We need the uprights of a bench stand that holds a child-sized robotic hand. Each stands on a cross rail; take heights from its foot. The front and back faces must be 15 mm apart, and the outer face 7.5 mm from the centre line.

Neighbours have clearance holes for M3 screws on the centre lines of the faces:
- joining plate, front face: 7.5 and 22.5 mm
- brace bracket, front and outer faces: 48, 63 and 78 mm
- hand mount, back face: 95 and 135 mm

The bracket supports the upright up to 85 mm. The worst load is 7.2 N, front to back, acting 210 mm above the foot; assume one upright takes it all. Researchers will want to shift the fittings. Use is indoors and dry. Ten a year.

Each upright takes ten screws on three faces, and the fittings must be movable. Slotted aluminium profile does this with no drilling: I saw 150 mm of anodised 15 x 15 mm stock, which leaves 15 mm above the top screw.

The slot mouth is 3.2 mm, so an M3 screw passes. Behind a 1.1 mm lip the slot widens to 5.7 mm, which stops a nut of 5.5 mm across flats from turning. It is 2.6 mm deep there, enough for the 2.4 mm nut. Nuts slide in from the sawn end.

Above the bracket the bending moment is 7.2 x (210 - 85) = 900 N mm. The slotted section has a modulus of about 390 mm³, so the stress is 2.3 MPa. The joints set the section, since strength needs far less.

The part in CadQuery (millimetres):

```python
"""Post."""

import cadquery as cq

BEAM, SLOT_W, SLOT_LIP, SLOT_ROOM, SLOT_DEPTH, BEAM_BORE = 15, 3.2, 1.1, 5.7, 3.7, 3  # 15 x 15 profile for ISO 4032 M3 nuts
HALF = BEAM / 2
POST_L = 150


def beam_outline():
    """Corners of the slotted profile, anticlockwise."""
    lip, floor, mouth, room = HALF - SLOT_LIP, HALF - SLOT_DEPTH, SLOT_W / 2, SLOT_ROOM / 2
    half = [(HALF, 0.4 - HALF), (HALF, -mouth), (lip, -mouth), (lip, -room), (floor, -room), (floor - 0.5, -mouth)]
    side = half + [(u, -v) for u, v in reversed(half)]
    return [(c * u - s * v, s * u + c * v) for c, s in ((1, 0), (0, 1), (-1, 0), (0, -1)) for u, v in side]


length = POST_L

result = (
    cq.Workplane("XY")
    .polyline(beam_outline())
    .close()
    .moveTo(0, 0)
    .circle(BEAM_BORE / 2)
    .extrude(length)
)
```
